- Covers a pool robot's pump outlet and steers its jet, whose reaction presses the robot on floor and walls.
- Datum: the pump's axis, which leans 55° rearward from upright; zero is the seat on the pump's duct. The first coordinate points up the tail.
- The jet must leave 35° from upright.
- The duct's bore is 82 mm across and ends 0.3 mm below the seat.
- Four posts at (±20, ±51) mm take 3.5 mm screws from outside.
- The opening in the tail round the duct, about 96 x 120 mm, must be covered.
- The robot's lid swings back over the nozzle. Fully open, its rear edge stands 27 mm over the seat, at the pump's axis.
- Flow 20 m³/h; reaction about 8 N.
- A child's finger, 8.6 mm thick, must not get through.
- Sun and chlorinated water. 20,000 a year.

The jet has to turn by 55 - 35 = 20°, so both the round nozzle and the slats in it lean 20° towards the top of the tail. Of the 8 N, 6.6 N then presses the robot down and 4.6 N pushes it forward.

Nine slats stand at a pitch of 9 mm. They are 2.4 mm thick at the foot and thinner outward, so the gaps grow from 6.6 to 7.4 mm and stay under 8.6. The same slats guide and guard, and no second grid slows the water. The nozzle's end is cut at a slant, longest on its lower side. At the pump's axis it is 21 mm high, so it clears the open lid by 6 mm.

A 3 mm plate, 103 x 132 mm, laps the opening all round. Since everything leans the same way, the mould opens along the jet, and the screw holes are slots that follow it. Two small ears stand beside the nozzle; slides form their dimples. ASA stands the sun.

The part in build123d (millimetres):

```python
"""Outlet grille. Nozzle and slats lean upward; the gaps stop a child's finger. z runs outward on the pump's axis, and the seat on the duct lies at z = 193."""

import math
from build123d import *

DRAFT = 0.7
SIDES = (1, -1)
CLEAR = 3.9
DUCT_R = 41
TAIL_Z, GRILLE_T, GRILLE_SCREWS = 193, 3, (20, 51)
JET_TURN, SLATS, SLAT_PITCH = 20, 9, 9  # the jet leaves 35 degrees from upright: 6.6 N onto floor or wall, 4.6 N forward
OUTLET_EAR = (-6, 200)


def slope(angle):
    return math.tan(math.radians(angle))


def facing(point, way):
    """The plane at point that looks along way."""
    return Plane(point, z_dir=way)


SIDE = Plane.XZ  # side profiles: x, z; its own z runs to -Y


def oblong(x0, x1, y0, y1, r=0):
    return [(x0, y0, r), (x1, y0, r), (x1, y1, r), (x0, y1, r)]


def corners_of(x, y):
    return [(i * x, j * y) for i in SIDES for j in SIDES]


def outline(corners, inset=0.0, plane=Plane.XY):
    """The sketch through corners (x, y, radius), drawn in by inset."""
    if sum(a[0] * b[1] - a[1] * b[0] for a, b in zip(corners, corners[1:] + corners[:1])) < 0:
        corners = corners[::-1]
    points, bends = [Vector(*c[:2]) for c in corners], []
    for k, p in enumerate(points):
        a, b = (p - points[k - 1]).normalized(), (points[(k + 1) % len(points)] - p).normalized()
        turn = math.atan2(a.cross(b).Z, a.dot(b))
        inward = Vector(0, 0, 1).cross(a + b).normalized()
        p, r = p + inward * (inset / math.cos(turn / 2)), corners[k][2] if len(corners[k]) > 2 else 0
        r = max(r - math.copysign(1, turn) * inset, 0.3) if r else 0
        reach = r * math.tan(abs(turn) / 2)
        bends.append([p - a * reach, p + inward * math.copysign(r / math.cos(turn / 2) - r, turn), p + b * reach] if r else [p])
    edges = []
    for bend, following in zip(bends, bends[1:] + bends[:1]):
        if len(bend) > 1:
            edges.append(Edge.make_three_point_arc(*bend))
        edges.append(Edge.make_line(bend[-1], following[0]))
    return plane.location * Face(Wire(edges))


def ruled(*sketches):
    """A loft with straight flanks; those that are flat become true planes."""
    faces = Solid.make_loft([s.outer_wire() for s in sketches], ruled=True).faces()
    return Solid(Shell([Face(f.outer_wire()) if f.geom_type == GeomType.BSPLINE and f.is_planar else f for f in faces]))


def prism(corners, z0, z1, inset=0.0, draft=DRAFT, plane=Plane.XY):
    """A drafted extrusion, narrowing from z0 to z1."""
    if not draft:
        return Solid.extrude(outline(corners, inset, plane.offset(z0)), plane.z_dir * (z1 - z0))
    return ruled(outline(corners, inset, plane.offset(z0)), outline(corners, inset + abs(z1 - z0) * slope(draft), plane.offset(z1)))


def across(corners, half, inset=0.0):
    """A side profile, extruded to both sides."""
    return prism(corners, -half, half, inset, 0, SIDE)


def bore(mouth, way, depth, d):
    return Solid.make_cylinder(d / 2, depth, facing(mouth, way))


def cut(*tools):
    add(list(tools), mode=Mode.SUBTRACT)


def common(first, *others):
    for other in others:
        first = Compound((first & other).solids())
    return first


def along_jet(shape, z0, z1):
    """shape(inset), carried from z0 to z1 along the jet, with draft."""
    return ruled(*(Pos((z - TAIL_Z) * slope(JET_TURN), 0, z) * shape((z - z0) * slope(0.8)) for z in (z0, z1)))


(ex, ez), face, r = OUTLET_EAR, TAIL_Z + GRILLE_T, DUCT_R
top, plate = face + 36, lambda *corners: lambda inset: outline(oblong(*corners), inset)
disc = lambda radius, way=1: lambda inset: Face(Wire.make_circle(radius - way * inset))
with BuildPart() as grille:
    add([along_jet(plate(-53, 50, -66, 66, 8), TAIL_Z, face), along_jet(disc(r + 3), face - 1, top)])
    slats = [along_jet(plate(x - 1.2, x + 1.2, -r - 4, r + 4), TAIL_Z - 1, top + 1) for x in (SLAT_PITCH * (k - SLATS // 2) for k in range(SLATS))]
    cut(along_jet(disc(r - 0.2, -1), TAIL_Z - 0.5, top + 0.5).cut(*slats))
    cut(across([(-50, face + 33), (50, face + 3), (60, face + 3), (60, top + 2), (-50, top + 2)], 50))
    ear = [(ex - 10, face - 1), (ex + 7.5, face - 1), (ex + 5, ez + 5.5, 4.5), (ex - 5, ez + 5.5, 4.5)]
    add([common(across(ear, 100), prism(oblong(ex - 12, ex + 12, s * (r + 4.5), s * (r + 7.5)), face - 1, ez + 7)) for s in SIDES])
    add([along_jet(plate(ex - 3.2, ex - 0.8, s * (r + 1), s * (r + 5)), face - 1, ez + 2) for s in SIDES])
    cut(*[bore((ex, s * (r + 6), ez), (0, s, 0), 3, 4) for s in SIDES])
    cut(*[along_jet(plate(x - 3, x + 1.9, y - CLEAR / 2, y + CLEAR / 2, 1.8), TAIL_Z - 0.5, face + 0.5) for x, y in corners_of(*GRILLE_SCREWS)])

result = grille.part
```
